As the last gear of a small toy drive, this part turns the wheel axle at 113 rpm with 26 N mm, and with 60 N mm when the motor stalls. It has 32 teeth of module 0.5 and 20° and meshes at 10.5 mm with a 10-tooth pinion whose profile is shifted out by 0.3 module. The axle has a knurled 3 mm seat, 7.7 mm long, that ends at a 3.8 mm collar. From the collar's face, the pinion's teeth cover the first 3 mm of the seat, a bearing stands at 8.5 mm, and a larger wheel turns 0.4 mm beyond the face, close over the collar. Each robot has two, which makes 200,000 a year.

The stalled torque puts 60 / 8 = 7.5 N on the teeth. They are 2.7 mm wide, and with a form factor of 0.28, low because they are shifted in and thinned for backlash, that is about 20 MPa at the root, well within acetal.

The rim ends flush with the collar, so it keeps 0.4 mm to the wheel that turns beyond. The teeth are shifted in by 0.3 module, as much as the pinion's are shifted out, which keeps the 10.5 mm between centres.

A plain disc of 2.7 mm would grip the axle over too little length, so a hub, 6 mm across, carries the bore along the whole 7.7 mm seat. The bore is 0.06 mm under the seat's 3 mm, and the knurl bites into it. A lead-in at the end that goes on first centres the gear, and the collar stops it.

It is moulded with all teeth in one half of the tool, so no parting line crosses them, and gated round the mouth of the bore.

CAD program (build123d, mm):

```python
"""Axle gear, its axis along Z: the collar's face is at z = 2.1, and the seat runs from there to z = -5.6."""

import math
from functools import cache
from build123d import *

MODULE, BACKLASH, PINION_SHIFT = 0.5, 0.1, 0.3
AXLE_TEETH = 32
AXLE_SEAT_D = 3
AXLE_PRESS = 0.06
Z = Vector(0, 0, 1)


def both(half):
    """A symmetric outline from its right half."""
    return [*half, *((-u, v, r) for u, v, r in reversed(half) if u)]


def mitres(points):
    """For each corner: the step that moves both its sides inward by 1, and whether it is convex."""
    flat = [Vector(u, v) for u, v, _ in points]
    hand = math.copysign(1, sum(a.cross(b).Z for a, b in zip(flat, flat[1:] + flat[:1])))
    found = []
    for before, here, after in zip(flat[-1:] + flat[:-1], flat, flat[1:] + flat[:1]):
        a, b = (Z.cross(run.normalized()) * hand for run in (here - before, after - here))
        found.append(((a + b) / max(1 + a.dot(b), 0.3), a.cross(b).Z * hand > 0))
    return found


def shrunk(points, inset):
    """The outline moved inward; inset is one size, or one for each corner."""
    insets = inset if isinstance(inset, list) else [inset] * len(points)
    return [(u + step.X * d, v + step.Y * d, r and max(r - d if convex else r + d, 0.4)) for (u, v, r), (step, convex), d in zip(points, mitres(points), insets)]


def outline(points, view, station=0):
    """A closed sketch of lines with rounded corners; a curve runs through points whose radius is None."""
    spots = [view(u, v, station) for u, v, _ in points]
    corners = []
    for k, (here, (_, _, r)) in enumerate(zip(spots, points)):
        a, b = spots[k - 1] - here, spots[(k + 1) % len(spots)] - here
        if r:
            half = math.radians(a.get_angle(b)) / 2
            cut = min(r / math.tan(half), 0.46 * a.length, 0.46 * b.length)
            a, b = a.normalized(), b.normalized()
            corners.append([here + a * cut, here + (a + b).normalized() * cut * (1 - math.sin(half)) / math.cos(half), here + b * cut])
        else:
            corners.append([here])
    edges, run = [], [corners[0][-1]]
    for corner, (_, _, r) in zip(corners[1:] + corners[:1], points[1:] + points[:1]):
        run.append(corner[0])
        if r is not None:
            edges.append(Edge.make_line(*run) if len(run) == 2 else Edge.make_spline(run, parameters=list(range(len(run)))))
            edges += [Edge.make_three_point_arc(*corner)] if r else []
            run = [corner[-1]]
    return Wire(edges)


def turned(profile, at, way, inset=0):
    """A revolve of (radius, station, corner radius) about the axis from at along way."""
    plane = Plane(origin=at, z_dir=way)
    if inset:
        profile = shrunk(both(profile), inset)[: len(profile)]
    points = [(max(r, 0), h, corner) for r, h, corner in profile]
    points += [(0, points[k][1], 0) for k in (-1, 0) if points[k][0] > 1e-6]
    across = (plane.x_dir + plane.y_dir * 0.6).normalized()
    return Solid.revolve(Face(outline(points, lambda r, h, _: plane.origin + across * r + plane.z_dir * h)), 360, Axis(at, way))


def rod(at, way, *steps):
    """A round solid through steps (station, diameter)."""
    return turned([(d / 2, h, 0) for h, d in steps], at, way)


def cut_away(*tools):
    for tool in tools:
        add(tool, mode=Mode.SUBTRACT, clean=False)


def join(*features):
    for feature in features:
        add(feature, clean=False)


PRESSURE_ANGLE = math.radians(20)
AXLE_GEAR_X = (-0.6, 2.1)
AXLE_SEAT_X = (-5.6, AXLE_GEAR_X[1])


def half_tooth(teeth, shift, r):
    """Half the angle that an involute tooth takes at radius r."""
    pitch_r = MODULE * teeth / 2
    angle = math.acos(min(pitch_r * math.cos(PRESSURE_ANGLE) / r, 1))
    thickness = MODULE * (math.pi / 2 + 2 * shift * math.tan(PRESSURE_ANGLE)) - BACKLASH / 2
    return thickness / (2 * pitch_r) + math.tan(PRESSURE_ANGLE) - PRESSURE_ANGLE - math.tan(angle) + angle


def spur(teeth, z0, z1):
    """Involute teeth, the first on +x; pinions are shifted out by as much as their wheels are shifted in."""
    shift, pitch_r = PINION_SHIFT * (1 if teeth < 17 else -1), MODULE * teeth / 2
    root, tip = pitch_r + MODULE * (shift - 1.25), pitch_r + MODULE * (shift + (0.85 if teeth < 17 else 1))
    foot = max(root, pitch_r * math.cos(PRESSURE_ANGLE))
    flank = [(r, half_tooth(teeth, shift, r)) for r in (foot, (foot + tip) / 2, tip)]
    edges = []
    for k in range(teeth):
        at = lambda r, a, turn=2 * math.pi * k / teeth: Vector(r * math.cos(turn + a), r * math.sin(turn + a), z0)
        rising, falling, step = [at(r, -a) for r, a in flank], [at(r, a) for r, a in reversed(flank)], 2 * math.pi / teeth
        gap = [falling[-1], at(foot, step - flank[0][1])]
        edges += [Edge.make_three_point_arc(*rising), Edge.make_line(rising[-1], falling[0]), Edge.make_three_point_arc(*falling)]
        edges += [Edge.make_three_point_arc(gap[0], at(root, step / 2), gap[1]) if foot - root > 0.02 else Edge.make_line(*gap)]
    return Solid.extrude(Face(Wire(edges)), (0, 0, z1 - z0))


@cache
def make_axle_gear():
    with BuildPart() as part:
        join(spur(AXLE_TEETH, *AXLE_GEAR_X))
        join(rod((0, 0, 0), Z, (AXLE_SEAT_X[0], AXLE_SEAT_D + 3), (0, AXLE_SEAT_D + 3.2)))
        cut_away(rod((0, 0, AXLE_GEAR_X[1]), -Z, (0, AXLE_SEAT_D + 0.3), (0.3, AXLE_SEAT_D - AXLE_PRESS), (10, AXLE_SEAT_D - AXLE_PRESS)))
    return part.part


result = make_axle_gear()
```
